- Two of these, one on each side, hold a 4.5 kg laser scanner on a robot's turning plate: 50 a year.
- Datum: the scanner's side face, the plate's top, and the midline of the scanner's threads.
- Scanner side: two M6 threads, 12 deep, 16 either side of the midline and 24 above the plate.
- Plate: two M6 threads, 10 deep, 36 either side of the midline and 20 out from the scanner.
- Worst load: a wall hit at 167 m/s², along the midline's normal, so 375 N per side at the scanner's middle, 92 mm up.
- A curved cover leaves 42 mm outward at 45 mm ahead of the midline; the ceiling is 75 mm up. The scanner looks out over the mounts from 51 mm up.
- The same part should fit left and right.

Both screw pairs can go straight through one solid block, so no bracket or bend is needed. It is milled from 6061-T6 bar, 30 x 90 x 45 mm, and the cross holes follow in a jig.

The upright holes lie 72 mm apart. A hit gives 375 N × 92 mm = 34.5 N m, or at most 480 N in one M6 screw. They stand 5 mm outside the block's middle, to meet the plate's threads 20 mm from the scanner.

The cross holes are 32 mm apart at a height of 24, between the upright ones, with 13.4 mm of metal between neighbouring holes. A 30 mm width lets M6x40 screws reach 10 mm into the scanner's 12 mm threads; M6x55 screws do the same in the plate. Their 6 mm heads end at 51 mm, just under the scanner's view.

The holes are symmetrical about the midline, so a block turned by half a turn fits the other side. Corners of 4 mm radius stay clear of the cover.

CAD program (build123d, mm):

```python
"""Laser block.

x = 0 is the block's middle, 15 mm out from the scanner's side face, and +x points away from the scanner.
y = 0 is the midline of the scanner's threads, z = 0 the plate's top.
"""

import math
from collections import namedtuple
from build123d import *

UP = (0, 0, 1)
RIGHT = (1, 0, 0)
Holes = namedtuple("Holes", "what kind size points way depth blind pitch", defaults=[False, None])


def grid(xs, ys):
    return [(x, y) for x in xs for y in ys]


def both(v, about=0):
    return about - v, about + v


def level(points, z):
    return [(x, y, z) for x, y in points]


PITCH = {3: 0.5, 4: 0.7, 5: 0.8, 6: 1.0}  # ISO metric coarse
CLEARANCE = {3: 3.4, 4: 4.5, 5: 5.5, 6: 6.6}  # ISO 273, medium
SINK = 2.24  # head of an ISO 10642 screw, in diameters
DRILL_POINT = 140
TAP_RUN_OUT = 2.5  # pitches drilled past a blind thread
EDGE = 0.5  # lead-in chamfer
LASER_BLOCK = (30, 90, 45)
LASER_BOLTS, LASER_SCREWS, LASER_SCREW_Z = grid([5], both(36)), both(16), 24
LASER_BLOCK_HOLES = [Holes("plate screws", "clear", 6, level(LASER_BOLTS, LASER_BLOCK[2]), UP, LASER_BLOCK[2]),
                     Holes("scanner screws", "clear", 6, [(LASER_BLOCK[0] / 2, y, LASER_SCREW_Z) for y in LASER_SCREWS], RIGHT, LASER_BLOCK[0])]


def upright(points):
    with BuildSketch(Plane.XZ) as section:
        Polygon(*points, align=None)
    return section.sketch


def facing(point, way):
    return Plane(point, z_dir=way).location


def hole_profile(holes):
    """(radius, depth) down the wall of one hole."""
    r, depth = holes.size / 2, holes.depth
    if holes.kind == "clear":
        return [(CLEARANCE[holes.size] / 2, 0), (CLEARANCE[holes.size] / 2, depth)]
    if holes.kind == "sunk":
        head, shank = SINK * r, CLEARANCE[holes.size] / 2
        return [(head, 0), (shank, head - shank), (shank, depth)]
    if holes.kind == "bore":
        return [(r + EDGE, 0), (r, EDGE), (r, depth)]
    if holes.kind == "tap" and holes.blind:
        core, drilled = r - PITCH[holes.size] / 2, depth + TAP_RUN_OUT * PITCH[holes.size]
        return [(r, 0), (r, depth), (core, depth), (core, drilled), (0, drilled + core / math.tan(math.radians(DRILL_POINT / 2)))]
    return [(r, 0), (r, depth)]


def hole_tool(holes):
    wall = [(r, -depth) for r, depth in hole_profile(holes)]
    with BuildPart() as tool:
        revolve(upright([(0, 0), *wall] + [(0, wall[-1][1])] * (wall[-1][0] > 0)), Axis.Z)
    return tool.part


def drill(groups):
    for holes in groups:
        tool = hole_tool(holes)
        with Locations(*[facing(p, holes.way) for p in holes.points]):
            add(tool, mode=Mode.SUBTRACT)


def rounded_outline(size, corner, at=(0, 0, 0)):
    with BuildSketch(Plane.XY.offset(at[2])) as outline:
        with Locations(at[:2]):
            RectangleRounded(size[0], size[1], corner)
    return outline.sketch


outline = rounded_outline(LASER_BLOCK, 4)
t = LASER_BLOCK[2]
holes = LASER_BLOCK_HOLES

with BuildPart() as piece:
    extrude(outline, t)
    drill(holes)

result = piece.part
```
